Please design the seal behind the socket plate on a robot's base. The base has a round-ended window, 56 × 27 mm, in a flat machined face. Round it runs a recess of the same form, 63 × 34 mm and 1 mm deep, on the same centre. A flat metal plate, 70 × 40 × 5 mm, comes down on the face round the recess. Four M4 screws hold it, at the corners of a 60 × 30 mm rectangle. The seal must keep out water at a depth of 1 m (IP67) and must not hang into the window, where wires pass. The plate comes off only for service. We need 1,000 a year.

A flat ring that fills the recess does the job, cut from closed-cell foam on a steel-rule die. The die is cheap, and foam closes on a plate held by only four screws without bowing it.

The outline is 62.8 × 33.8 mm, 0.1 mm inside the recess all round so that it drops in. The hole matches the 56 × 27 mm window. That leaves a band 3.4 mm wide.

The sheet is 1.5 mm thick. The plate bottoms on the metal, so the recess sets the squeeze at one third, however hard the screws are pulled. A soft foam then presses with about 0.1 N/mm², ten times the pressure of 1 m of water. Over 522 mm² that is only some 50 N for all four screws. The screws stand outside the ring, so their holes open no way in.

The part in CadQuery (millimetres):

```python
"""Connector gasket."""

import cadquery as cq

GASKET_CUT = 1.5
WINDOW_WIDTH = 56
WINDOW_HEIGHT = 27
WINDOW_LAND = 3.5

result = (
    cq.Workplane("XY")
    .slot2D(WINDOW_WIDTH + 2 * WINDOW_LAND - 0.2, WINDOW_HEIGHT + 2 * WINDOW_LAND - 0.2)
    .slot2D(WINDOW_WIDTH, WINDOW_HEIGHT)
    .extrude(GASKET_CUT)
)
```
